- Body of a fanless 60 W motor: holds the stator, joins both end shields, and carries the terminal box and the earth screw.
- Datum: front end, z = 0; rear end at z = 142. Angle 0° points to the box.
- Stator: steel, 80.1 mm across, z = 29 to 99, put in from the front, with a keying notch 3.1 wide at 0°. It must hold at 100 °C.
- Shields: 80 mm spigots, 6.5 long in front and 4.5 behind.
- Box: M3 screws at z = 106 and 131.5; leads through a 14 mm hole at z = 117.5; all at 0°.
- Earth: M4 at z = 121, 20° round, on bare metal.
- A flat plate runs 43.5 mm from the axis.
- Torque: 0.9 N m. Splashes outside. Keep it light. 1,500 a year.

Light weight and heat flow call for aluminium, and the shape is a tube: 6063-T6, turned from tube stock to 85 mm outside. That leaves 1 mm to the plate.

The stator is shrunk into an 80 mm bore. The 0.1 mm of interference stretches the 2.5 mm wall by 0.1 / 80, which is at most 86 MPa. Aluminium grows faster than steel, by about 0.07 mm here at 100 °C, so 0.03 mm of grip remains. A 3 mm pin hole at z = 90 keys the stack as well.

From z = 99 to 137 the bore narrows to 77 mm. The step stops the stator, and the 4 mm wall gives the box and earth screws more thread. Behind it the bore opens to 80 mm again for the rear shield.

The earth screw gets a 10 mm spot face, cut 0.4 mm into the round surface and kept free of paint.

CAD program (FreeCAD, mm):

```python
"""Motor tube."""

import math

import FreeCAD as App
import Part
from FreeCAD import Vector

MOTOR_D = 85
LEAD_IN = 0.8
TUBE_X = 56
TUBE_L = 142
STATOR_D = 80
STACK_X = 85
STACK_L = 70
STATOR_PIN = 3
STATOR_PIN_X = 146
TUBE_BORE = 77
TUBE_SPIGOT = 4.5
TUBE_STEP = STACK_X + STACK_L - TUBE_X
TUBE_OUT = [(MOTOR_D, 0, 0.3), (MOTOR_D, TUBE_L, 0.3)]
TUBE_IN = [(STATOR_D, 0, LEAD_IN), (STATOR_D, TUBE_STEP), (TUBE_BORE, TUBE_STEP), (TUBE_BORE, TUBE_L - TUBE_SPIGOT - 0.5), (STATOR_D, TUBE_L - TUBE_SPIGOT - 0.5), (STATOR_D, TUBE_L, LEAD_IN)]
BOX_X = 166
BOX_SCREWS, WAY_X, WAY_D = [(-4, 0), (21.5, 0)], 7.5, 14  # the winding's socket passes the way before its slit grommet goes in
EARTH_X = 11
EARTH_ANGLE = 20
EARTH_SPOT = 10
EARTH_R = MOTOR_D / 2 - 0.4


def corners(contour, bore=False):
    """A turned contour as (radius, z) points, with its chamfers worked out. Its two ends run into the end faces."""
    pts = [(p[0] / 2, p[1]) for p in contour]
    way = 1 if bore else -1
    pts = [(pts[0][0] + way, pts[0][1]), *pts, (pts[-1][0] + way, pts[-1][1])]
    out = []
    for before, here, after, corner in zip(pts, pts[1:], pts[2:], contour):
        if len(corner) == 2:
            out.append(here)
            continue
        for other in (before, after):
            share = corner[2] / math.hypot(other[0] - here[0], other[1] - here[1])
            out.append((here[0] + (other[0] - here[0]) * share, here[1] + (other[1] - here[1]) * share))
    return out


def half_section(outside, inside):
    """Half the section of a turned piece, beside the z axis."""
    outline = corners(outside) + corners(inside, bore=True)[::-1]
    points = [Vector(r, 0, z) for r, z in outline]
    return Part.Face(Part.makePolygon(points + points[:1]))


tube = half_section(TUBE_OUT, TUBE_IN).revolve(Vector(0, 0, 0), Vector(0, 0, 1), 360)

holes = []
for x, diameter in [(WAY_X, WAY_D), (STATOR_PIN_X - BOX_X, STATOR_PIN), *[(x, 3) for x, _ in BOX_SCREWS]]:
    holes.append(Part.makeCylinder(diameter / 2, 10, Vector(MOTOR_D / 2, 0, BOX_X + x - TUBE_X), Vector(-1, 0, 0)))
tube = tube.cut(holes)

angle = math.radians(EARTH_ANGLE)
outward = Vector(math.cos(angle), math.sin(angle), 0)
earth = outward * EARTH_R + Vector(0, 0, BOX_X + EARTH_X - TUBE_X)
tube = tube.cut(Part.makeCylinder(EARTH_SPOT / 2, 1, earth, outward))
tube = tube.cut(Part.makeCylinder(4 / 2, 10, earth, outward * -1))

result = tube
Part.show(result)
```
